Two equal removable panels, one above the other, close the back of a clean bench. Behind the lower one is the air chamber of the main filter, which is changed from the rear.

- Datum: the centre of one panel's field on the body's back. The field is 1,800 mm wide and 685 mm high.
- The opening within it is 1,750 × 635 mm, with flat steel flanges around it.
- The flanges have M4 nuts in two rows, 330 mm above and below the datum: seven a row, 296 mm apart. Two more are at mid-height, 888 mm to each side.
- A foam gasket on the flanges is 3 mm thick and must be squeezed to 2 mm all round.
- At the blowers' rated flow, the lower chamber is at most 280 Pa above room pressure.
- Two separate stiffening ribs, 1,700 mm long, are welded to the inner face, 110 mm above and below the datum.
- The shop folds sheet up to 2 m.
- 800 a year.

Air pressure pushes the lower panel off its gasket: 280 Pa × 1.75 × 0.635 m = 311 N, or 19 N for each of 16 screws. That is little for an M4 screw. The harder task is to keep the foam squeezed between screws 296 mm apart along the rows and 330 mm apart at the two ends.

So the panel is a shallow tray, not a flat plate. It is 1.2 mm DC01, laser-cut, folded and powder-coated. A rim 10 mm deep runs along all four sides and stiffens the edge where the gasket needs it. The rim points away from the body and leaves the sealing face flat. The longest folds are just under 1.8 m.

The tray measures 1,799 × 684 mm. That is 0.5 mm inside its field on every side, so two panels meet with a 1 mm gap.

Holes of 5.5 mm give each M4 screw 0.75 mm of play, which helps sixteen of them find their nuts. The hole pattern is symmetrical, and one panel serves above and below.

CAD program (build123d, mm):

```python
"""Back panel. The origin is the centre of its sealing face, 2 mm to the rear of the datum; y runs along its height and z points away from the body."""

from build123d import *

WIDTH = 1800
HEIGHT = 2040
T = 1.2
LIP = 25
BEND_R = 2                                 # inside radius of the bends
BEND = BEND_R + T
BASE_Z = 670
OUTER_X = WIDTH / 2
BACK_H, BACK_PITCH, BACK_RIM = (HEIGHT - BASE_Z) / 2, 296, 10
SCREW_HOLE = 5
UP = (0, 0, 1)


def spread(places, points):
    return [place * Pos(*point) for place in places for point in points]


BACK_HOLES = [(i * BACK_PITCH, j * (BACK_H - LIP) / 2) for i in range(-3, 4) for j in (-1, 0, 1) if j or abs(i) == 3]


def folded(plane, points, start, end, t=T, radii=None):
    """Sheet that lies left of a polyline in plane, from start to end along the normal."""
    path = [Vector(p) for p in points]
    lefts = [Vector(UP).cross(b - a).normalized() for a, b in zip(path, path[1:])]
    inner = [p + (m + n) * t / (1 + m.dot(n)) for p, m, n in zip(path, lefts[:1] + lefts, lefts + lefts[-1:])]
    middle = plane.offset((start + end) / 2)
    with BuildPart() as sheet:
        with BuildSketch(middle):
            Polygon(*path, *inner[::-1], align=None)
        extrude(amount=(end - start) / 2, both=True)
        for n, r in enumerate(radii or [max(BEND_R, t)] * (len(path) - 2), 1):
            hollow, ridge = (inner[n], path[n]) if lefts[n - 1].cross(lefts[n]).Z > 0 else (path[n], inner[n])
            for corner, radius in ((hollow, r), (ridge, r + t)):
                fillet(sheet.edges().sort_by_distance(middle.from_local_coords(corner))[0], radius)
    return sheet.part


def pierce(at, places, size):
    """Holes (a diameter) or cut-outs (width, height) at places of the product, in the piece that stands at at."""
    with Locations(*[at.inverse() * place for place in places]):
        if isinstance(size, tuple):
            Box(*size, 8, mode=Mode.SUBTRACT)
        else:
            Cylinder(size / 2, 8, mode=Mode.SUBTRACT)


x, y = OUTER_X - 0.5, BACK_H / 2 - 0.5
with BuildPart() as panel:      # its rim keeps the gasket squeezed between the screws
    add(folded(Plane.YZ, [(-y, BACK_RIM), (-y, 0), (y, 0), (y, BACK_RIM)], BEND - x, x - BEND))
    add(folded(Plane.XZ, [(-x, BACK_RIM), (-x, 0), (x, 0), (x, BACK_RIM)], BEND - y, y - BEND))
    pierce(Pos(), spread([Pos()], BACK_HOLES), SCREW_HOLE + 0.5)

result = panel.part
```
